A power lead enters our servo motor through a metal base screwed to a milled pad on the rear bracket. Design the part that seals this joint to IP55 and keeps the lead's four cores, each 2.2 mm thick, from chafing on the bracket's hole.

Take the gland axis as datum. The base is 36 mm across the motor and 21 mm along it. The pad runs from 10.5 mm in front of the datum to 10 mm behind it. The bracket's hole is 12.5 mm in diameter, 1.5 mm behind the datum, through a wall about 4.6 mm thick. At its rear it cuts 1.25 mm into the bracket's end wall, whose inner face lies 6.5 mm behind the datum, and there the hole is 6.8 mm deep. Four feet, 5 mm in diameter, stand under the base at 13.5 mm to each side and 3.5 mm in front and behind. They hold the faces 0.8 mm apart. Expect about 100 °C inside. We build 10,000 motors a year, with one of these in each.

Sealing the faces and lining the hole are two jobs for rubber at the same place, so one moulded nitrile piece does both. A flat gasket with a loose grommet would leave a second part to forget.

The plate is 1 mm thick, and the feet press it to 0.8 mm, a squeeze of one fifth. It measures 36 × 20 mm, so that it ends at the pad's rear edge and doesn't hang out. Four 5 mm holes let the feet through.

The bush is 12.5 mm outside, to fill the hole, and 9.5 mm inside, which leaves 1.5 mm of rubber and ample room for four cores. It is 6.5 mm long and so reaches past the inner edge of the 4.6 mm wall, where a core would otherwise rub.

The rear of the hole, where it cuts into the end wall, sets both sizes. A 5 mm bush would leave 1.8 mm of metal bare there, and the edge of the cut would stand 0.25 mm inside the line of a 10.5 mm bore, where a core can chafe. At 6.5 mm the bush ends 0.3 mm short of the cut's floor, so that it doesn't hold the plate off the pad. With the 9.5 mm bore the rubber stands 0.25 mm proud of that edge; the four cores, 5.3 mm across as a bundle, still pass easily.

CAD program (build123d, mm):

```python
"""Base gasket. Its bush lines the hole in the rear bracket, to keep the power cores off the metal."""

from build123d import *

FRONT_L = 16
FRAME_L = 59
REAR_L = 20.5
REAR_AT = FRONT_L + FRAME_L
ENCODER_AT = REAR_AT + REAR_L
GASKET_T = 1
GLAND_AT = 85.5
BASE_W = 36
BASE_R = 2.5
BASE_SCREWS = (27, 7)
LEAD_HOLE = 12.5
LEAD_HOLE_AT = 87
# The bush covers the rear of the hole, and stands proud of the edge where the hole cuts into the end wall
BUSH_BORE = 9.5
BUSH_L = 6.5
FOOT_D = 5
BASE_HOLES = [(x * BASE_SCREWS[0] / 2, y * BASE_SCREWS[1] / 2) for x, y in ((1, 1), (-1, 1), (-1, -1), (1, -1))]
LEAD_PLACE = (0, GLAND_AT - LEAD_HOLE_AT)

with BuildPart() as gasket:
    with BuildSketch():
        RectangleRounded(BASE_W, 2 * (ENCODER_AT - GLAND_AT), BASE_R)
        with Locations(*BASE_HOLES):
            Circle(FOOT_D / 2, mode=Mode.SUBTRACT)
    extrude(amount=GASKET_T)
    with Locations(LEAD_PLACE):
        Cylinder(LEAD_HOLE / 2, BUSH_L, align=(Align.CENTER, Align.CENTER, Align.MAX))
        Hole(BUSH_BORE / 2)

result = gasket.part
```
